Design the piece that carries both rear wheels of a 23.6 kg robotic mower under its plastic tub.

Datum: the axle line at the mower's middle; x to the tail, y sideways, z up. The tub's screw bosses end at z = 25, at x = 13 and 54, y = ±20 and ±56, for 4.2 mm screws from below. Each wheel's fixed axle is 12 mm thick and ends at y = ±131. A plate 42 × 24 mm, centred on y = ±150, presses on its flat underside, at z = -5, with two M5 screws 26 mm apart. The wheel's motor begins at y = ±174.

The battery hatch drops straight down in front: keep x below 1 free out to y = ±95. A motor plug, 18 × 12 mm, must pass up at x = 16, y = ±81.5. A loudspeaker sounds down through the floor at x = 32, y = 0.

Load: 255 N upward on either wheel at y = ±237, and 12 N m of drive torque each. Wet grass, outdoors. 60,000 yearly.

Two axles must lie in line and the middle must bend back round the hatch. A die casting in A380 gives both in one piece; a straight pressed channel would cross the hatch's way.

The beam is a trough open below, with 3.5 mm walls and 24.5 mm deep. Its middle starts at x = 2, behind the hatch, and its ends come forward to hold the axles. At y = 76 the moment is 255 N × 161 mm = 41 N m. On a section modulus of about 1,000 mm³ that gives some 40 MPa. The wheel's load, 34 mm ahead of the trough's middle there, and the drive torque also twist it, by 255 N × 34 mm + 12 N m = 21 N m. An open trough resists this poorly: with a torsion constant of some 1,300 mm⁴ the shear is about 56 MPa. Together that is some 105 MPa, against a yield of about 160 MPa for this alloy: it holds, with a factor of 1.5.

Eight hollow towers rise to z = 25 and take the screws from below. At each end a groove of 12.06 mm, open downward, receives the axle, so a wheel goes in complete with its cable. The plate's screws get tapped M5 holes in solid bosses.

Windows of 16 × 30 mm let the plugs through, and one in the middle lets the sound out. All openings lie in the die's direction; only the M5 holes are machined.

The part in CadQuery (millimetres):

```python
"""Rear beam."""

import math
import cadquery as cq

DRAFT = 1
SIDES = (-1, 1)  # left, right
AXLE_Z = 99
CLEAR = 4.6


def both(points):
    """Each (x, y) on the left and on the right."""
    return [(x, side * y) for x, y in points for side in SIDES]


HUB_Y = 176
AXLE_D = 12
AXLE_END = -45
CLAMP_Z = -26
CLAMP_L = 24
FLAT = 5
FLOOR_Z = 124
ARM_TOP = 10.5
CAST_WALL = 3.5
CLAMP_SCREW = 13
SADDLE_END = 167
SADDLE_W = 37
REAR_SCREW_Y = 56  # ribs inside the tub run through its bosses for these screws
REAR_SCREWS = both([(13, REAR_SCREW_Y), (54, REAR_SCREW_Y), (54, 20), (13, 20)])


def lean(height, angle=DRAFT):
    return abs(height) * math.tan(math.radians(angle))


def grown(points, reach):
    """An anticlockwise polygon, moved outward."""
    out = []
    for a, p, b in zip([points[-1], *points], points, [*points[1:], points[0]]):
        n, m = ((cq.Vector(*v) - cq.Vector(*u)).normalized().cross(cq.Vector(0, 0, 1)) for u, v in ((a, p), (p, b)))
        q = cq.Vector(*p) + (n + m) * (reach / (1 + n.dot(m)))
        out.append((q.x, q.y))
    return out


def frame(points, z, radius=0, reach=0):
    """A polygon at the level z with rounded corners, grown by reach."""
    if sum(a[0] * b[1] - a[1] * b[0] for a, b in zip(points, [*points[1:], points[0]])) < 0:
        points = points[::-1]
    corners = [cq.Vector(x, y, z) for x, y in grown(points, reach)]
    if not radius:
        return cq.Wire.makePolygon(corners, close=True)
    arcs = []
    for a, p, b in zip([corners[-1], *corners], corners, [*corners[1:], corners[0]]):
        u, v = (a - p).normalized(), (b - p).normalized()
        r, half = max(radius + (reach if u.cross(v).z < 0 else -reach), 0.3), u.getAngle(v) / 2
        arcs.append((p + u * (r / math.tan(half)), p + (u + v).normalized() * (r / math.sin(half) - r), p + v * (r / math.tan(half))))
    edges = []
    for arc, after in zip(arcs, [*arcs[1:], arcs[0]]):
        edges += [cq.Edge.makeThreePointArc(*arc), cq.Edge.makeLine(arc[2], after[0])]
    return cq.Wire.assembleEdges(edges)


def block(points, root, tip, radius=0, draft=DRAFT, reach=0):
    """An outline at the level root that narrows with its draft toward the level tip."""
    return cq.Solid.makeLoft([frame(points, root, radius, reach), frame(points, tip, radius, reach - lean(tip - root, draft))], True)


def oblong(x0, x1, y0, y1):
    return [(x0, y0), (x1, y0), (x1, y1), (x0, y1)]


def mirrored(half):
    """An outline from its half at y > 0."""
    return [*half, *((x, -y) for x, y in half[::-1] if y)]


def peg(x, y, root, tip, d, draft=DRAFT):
    """A round boss or core pin, d across at its tip."""
    r, h = d / 2, abs(tip - root)
    return cq.Solid.makeCone(r + lean(h, draft), r, h, cq.Vector(x, y, root), cq.Vector(0, 0, math.copysign(1, tip - root)))


def rib(x0, x1, y, root, tip, thick=1.8):
    """A wall along x, thick at its tip."""
    half = thick / 2 + lean(tip - root, 0.6)
    return block(oblong(x0, x1, y - half, y + half), root, tip, draft=0.6)


def cup(x, y, mouth, floor, d, wall=2.5):
    """A well for a screw, d across inside: its outside, and its hollow. floor: the level of the face that bears."""
    way = math.copysign(1, floor - mouth)
    return peg(x, y, mouth, floor, d + 2 * wall), peg(x, y, mouth - way * 4, floor - way * wall, d)


BEAM_DROP = FLOOR_Z - AXLE_Z
CLAMP_Y = HUB_Y + CLAMP_Z
REAR_PLAN = mirrored([(2, 98), (-SADDLE_W / 2, 124), (-SADDLE_W / 2, SADDLE_END), (SADDLE_W / 2, SADDLE_END), (SADDLE_W / 2, 130), (66, 76)])  # swept back behind the battery's hatch
REAR_FOOT = -14


def cast_trough(plan, foot, radius):
    """A casting's deck with walls all round, open below."""
    outside = block(plan, foot, ARM_TOP, radius, 1.5)
    hollow = block(plan, foot - 1, ARM_TOP - CAST_WALL, radius, 2, -CAST_WALL)
    return cq.Workplane(obj=outside).cut(cq.Workplane(obj=hollow))


def saddle(side, foot):
    """The cradle for a motor's axle with its two bosses, and what is cut from it."""
    near, far, y = side * (HUB_Y + AXLE_END + 3), side * SADDLE_END, side * CLAMP_Y
    r = AXLE_D / 2 + 0.03
    solid = [
        block(oblong(-r - 3.5, r + 3.5, near, far - side * 2), ARM_TOP - 1, -FLAT + 0.3, draft=1.5),
        block(oblong(-17.4, 17.4, y - 5, y + 5), ARM_TOP - 1, -FLAT + 0.3, draft=2),
    ]
    start, end = near - side * 5, far + side * 5
    groove = (
        cq.Workplane("XZ", origin=(0, start, 0))
        .moveTo(-r, 0)
        .threePointArc((0, r), (r, 0))
        .lineTo(r + 0.5, foot - 2)
        .lineTo(-r - 0.5, foot - 2)
        .close()
        .extrude(start - end)
    )
    clamp = block(oblong(-30, 30, y - CLAMP_L / 2 - 0.4, y + CLAMP_L / 2 + 0.4), foot - 2, -FLAT + 0.3, draft=2, reach=0.5)
    return solid, [groove, clamp]


def rear_beam_casting():
    """The axle lies on the y axis."""
    beam = cast_trough(REAR_PLAN, REAR_FOOT, 4)
    for y in (-38, 38):
        beam = beam.union(cq.Workplane(obj=rib(4, 64, y, ARM_TOP - 1, REAR_FOOT + 3, 2.5)))

    towers = [cup(x, y, ARM_TOP - CAST_WALL, BEAM_DROP, 10, 3) for x, y in REAR_SCREWS]
    for outside, _ in towers:
        beam = beam.union(cq.Workplane(obj=outside))
    for _, hollow in towers:
        beam = beam.cut(cq.Workplane(obj=hollow))

    for side in SIDES:
        solid, cuts = saddle(side, REAR_FOOT)
        for shape in solid:
            beam = beam.union(shape)
        for shape in cuts:
            beam = beam.cut(shape)
        beam = beam.cut(block(oblong(8, 24, side * 72, side * 102), ARM_TOP - 5, ARM_TOP + 1, 4, 2))

    beam = beam.cut(block(oblong(24, 43, -30, 30), ARM_TOP - 5, ARM_TOP + 1, 8, 2))
    for x, y in REAR_SCREWS:
        beam = beam.cut(peg(x, y, BEAM_DROP - 4, BEAM_DROP + 1, CLEAR, 2))
    return beam


clamp_holes = (
    cq.Workplane("XY", origin=(0, 0, -FLAT))
    .rarray(2 * CLAMP_SCREW, 2 * CLAMP_Y, 2, 2)
    .circle(5 / 2)
    .extrude(FLAT + ARM_TOP + 0.2)
)

result = rear_beam_casting().cut(clamp_holes)
```
